Nitrogen at 12 bar enters a spacecraft's spherical fuel tank at its forward pole, and this part makes the connection. The tank is titanium grade 2, 279 mm in outside radius with a 1.5 mm wall, and has a 30 mm round hole at the pole. On the outside a tube fitting screws in along the pole's axis: M10x1 parallel thread, 7 mm long, sealing on a flat face with a 14 mm aluminium ring. The joint to the tank must be permanent and gas-tight in vacuum, beside hydrazine. Four are needed a year.

A permanent joint to a titanium grade 2 tank means welding, so the boss is the same alloy. It is round throughout and is turned from bar in two set-ups.

A 29.8 mm pilot, 4 mm long, centres it in the 30 mm hole with 0.1 mm of play all round. A 40 mm flange, 2.5 mm thick, lies on the tank and gives the weld an edge of moderate thickness beside the 1.5 mm wall. The tank falls away by only 0.3 mm under that flange, so its underside stays flat. The gas gets past the pilot and under the flange as far as the weld at its edge, so it pushes on the full 40 mm with 1.2 × 1257 = 1510 N. That is 12 N on each millimetre of a weld 126 mm long, which is little.

The 32 mm body rises 12 mm. Its end is faced flat for the 14 mm ring. The thread is 8.5 mm deep for the 7 mm stem, and a 4.5 mm passage goes on into the tank.

The model, in FreeCAD:

```python
"""Inlet boss."""

import FreeCAD as App
import Part
from FreeCAD import Vector
import math

TANK_HOLE = 30
INLET_D = 32
BOSS_FLANGE_W = 4
BOSS_FLANGE_T = 2.5
BOSS_PILOT = 4
INLET_H = 12
SLIP = 0.1
PORT_D, PORT_THREAD, WAY_D = 10, 7, 4.5


def drilled(at, d, depth, mouth):
    """A hole down from at, with its drill point; mouth is its (radius, depth) profile at the top."""
    r = d / 2
    point = r / math.tan(math.radians(59))
    section = [(0, -0.5), *mouth, (r, depth), (0, depth + point)]
    return spun_round([(x, -z) for x, z in section]).translated(at)


def hole(at, d, depth):
    """A hole into the face on which at stands."""
    return drilled(at, d, depth, [(d / 2, -0.5)])


def tapped(at, size, thread, depth, pitch):
    d = size - pitch
    return drilled(at, d, depth, [(size / 2, -0.5), (size / 2, thread), (d / 2, thread)])


def port(at, way, d=WAY_D):
    """An M10x1 port, and the passage that goes on from it."""
    return [tapped(at, PORT_D, PORT_THREAD + 1.5, PORT_THREAD + 3, 1), hole(at, d, way)]


def spun_round(profile):
    """Revolves the (radius, z) profile about z."""
    points = [Vector(x, 0, z) for x, z in profile]
    section = Part.Face(Part.makePolygon(points + points[:1]))
    return section.revolve(Vector(0, 0, 0), Vector(0, 0, 1), 360)


def boss_profile(d, height):
    pilot, body, flange = TANK_HOLE / 2 - SLIP, d / 2, d / 2 + BOSS_FLANGE_W
    return [(0, -BOSS_PILOT), (pilot - 0.5, -BOSS_PILOT), (pilot, 0.5 - BOSS_PILOT), (pilot, 0), (flange, 0), (flange, BOSS_FLANGE_T),
            (body, BOSS_FLANGE_T), (body, height - 1), (body - 1, height), (0, height)]


INLET_HOLES = port(Vector(0, 0, INLET_H), INLET_H + BOSS_PILOT)
profile = boss_profile(INLET_D, INLET_H)

part = spun_round(profile)
for h in INLET_HOLES:
    part = part.cut(h)

result = part.removeSplitter()
Part.show(result)
```
